This part joins a palletizer's cantilever beam to the guide blocks that climb the column. Positions are across from midway between the column's rails, then up from the beam's mid-height. The beam reaches out sideways, to the minus side.

- Column side: four size 25 guide blocks, 48 wide, at ±122 and at −225 and +145. Each takes four M6 screws on 35 × 35 mm.
- Beam side: a root plate 360 × 280 × 10, with M12 screws at ±60 and ±160, ±122, and 10 mm dowels at ±110, −122. A brace takes M10 screws at −167, −257 and −227.
- The lift belt's carrier hangs behind on M10 screws at ±20, −215 and −250. It must come off with the beam in place.
- A chain plate takes M6 screws at 170, −30 and 20. An M16 locking screw goes through at −80, 168.
- Rubber buffers 40 across meet the top and bottom edges at ±60.
- Inductive switches on the column, 12 across, sense the plate's back at 85 across, from 2 mm away; they reach 4 mm. At the ends of travel their axes lie up to 180 above the bottom edge and 100 below the top, and the plate must still keep them tripped.
- Load: 1.7 kN m overhang, half as much again when ramping.
- Mill travel 640 mm. Dry hall; 20 a year.

The blocks stand 370 apart in height, so 2.5 kN m becomes a 6.8 kN couple, shared by two blocks at each level. The plate that spans them is 370 × 470 × 15, laser-cut from S235 and painted.

What must be true is the plane of the blocks. Two strips along the sides are milled 1.5 deep in one set-up, which the plate's size allows on this mill.

The block screws enter from the beam side in counterbores, because the upper blocks' lower screws lie under the beam's root plate. The carrier's holes lie below that plate, so the belt can be released with the beam on. Threads for beam, brace and locking screw go right through, and no nuts are needed behind. A 260 × 180 window takes 5.5 kg off the lifted mass. It can be no higher: it begins 185 above the bottom edge and 105 below the top, only 5 mm beyond the switches' axes at the ends of travel. The last 1 mm of their faces then looks into the window, but the other 11 mm face steel at half their reach, so they stay tripped.

CAD program (CadQuery, mm):

```python
"""Lift plate."""

import cadquery as cq

CLEAR = {4: 4.5, 5: 5.5, 6: 6.6, 8: 9, 10: 11, 12: 13.5, 16: 17.5, 20: 22}
SINK = {5: (10, 5.5), 6: (11, 6.5), 8: (15, 9), 10: (18, 17)}  # counterbores: across, deep
guide25_block_w, guide25_across, guide25_along = 48, 35, 35
edge_break = 0.3  # of the cut edges that a hand meets, on pieces too large for the tumbler
plate_l = 200
seat_step = 1.5
z_gauge = 244
lift_w, lift_t, lift_low, lift_high, z_block_zs = 370, 15, -275, 195, (-225, 145)
lift_window = (260, 180)
lift_seat_x = (z_gauge - guide25_block_w) / 2 - 0.2
z_blocks = [(s * z_gauge / 2, z) for s in (-1, 1) for z in z_block_zs]
z_clamp_z = -95  # the middle of the toothed plate, plate_l long, that clamps the belt to its carrier
carrier_screws = [(s * 20, -plate_l / 2 - z) for s in (-1, 1) for z in (20, 55)]
park_at = (-80, 168)
root_screws = [(x, s * 122) for s in (-1, 1) for x in (-160, -60, 60, 160)]
root_dowels = [(-110, -122), (110, -122)]
brace_screws = [(-167, -257), (-167, -227)]
z_plate_screws = [(170, -30), (170, 20)]
SIDES = (-1, 1)


def block_screws(places):
    """(across, along) of the screws of guide blocks at those places."""
    return [(a + s * guide25_across / 2, b + t * guide25_along / 2) for a, b in places for s in SIDES for t in SIDES]


lift_h = lift_high - lift_low
lift_mid = (lift_low + lift_high) / 2
front = cq.Workplane("XZ")
back = cq.Workplane("ZX", origin=(0, lift_t, 0))

window = cq.Workplane("XZ").rect(*lift_window).extrude(-lift_t).edges("|Y").fillet(20)

# seats for the guide blocks
seat_w = lift_w / 2 - lift_seat_x
seats = (
    cq.Workplane("XZ")
    .pushPoints([(s * (lift_seat_x + seat_w / 2), lift_mid) for s in SIDES])
    .rect(seat_w, lift_h)
    .extrude(-seat_step)
)

plate = (
    cq.Workplane("XZ", origin=(0, 0, lift_mid))
    .rect(lift_w, lift_h)
    .extrude(-lift_t)
    .edges("|Y")
    .fillet(6)
    .cut(window)
    .cut(seats)
)

# all edges of the broad faces but those along the steps of the seats
plate = (
    plate.faces("|Y")
    .edges()
    .filter(lambda e: abs(abs(e.Center().x) - lift_seat_x) > 0.05)
    .chamfer(edge_break)
)

result = (
    plate.copyWorkplane(back)
    .pushPoints([(z, x) for x, z in block_screws(z_blocks)])
    .cboreHole(CLEAR[6], *SINK[6])
    .copyWorkplane(front)
    .pushPoints([(x, z_clamp_z + z) for x, z in carrier_screws])
    .hole(CLEAR[10])
    .copyWorkplane(front)
    .pushPoints(root_screws)
    .hole(12)
    .copyWorkplane(front)
    .pushPoints(root_dowels + brace_screws)
    .hole(10)
    .copyWorkplane(front)
    .pushPoints(z_plate_screws)
    .hole(6)
    .copyWorkplane(front)
    .pushPoints([park_at])
    .hole(16)
)
```
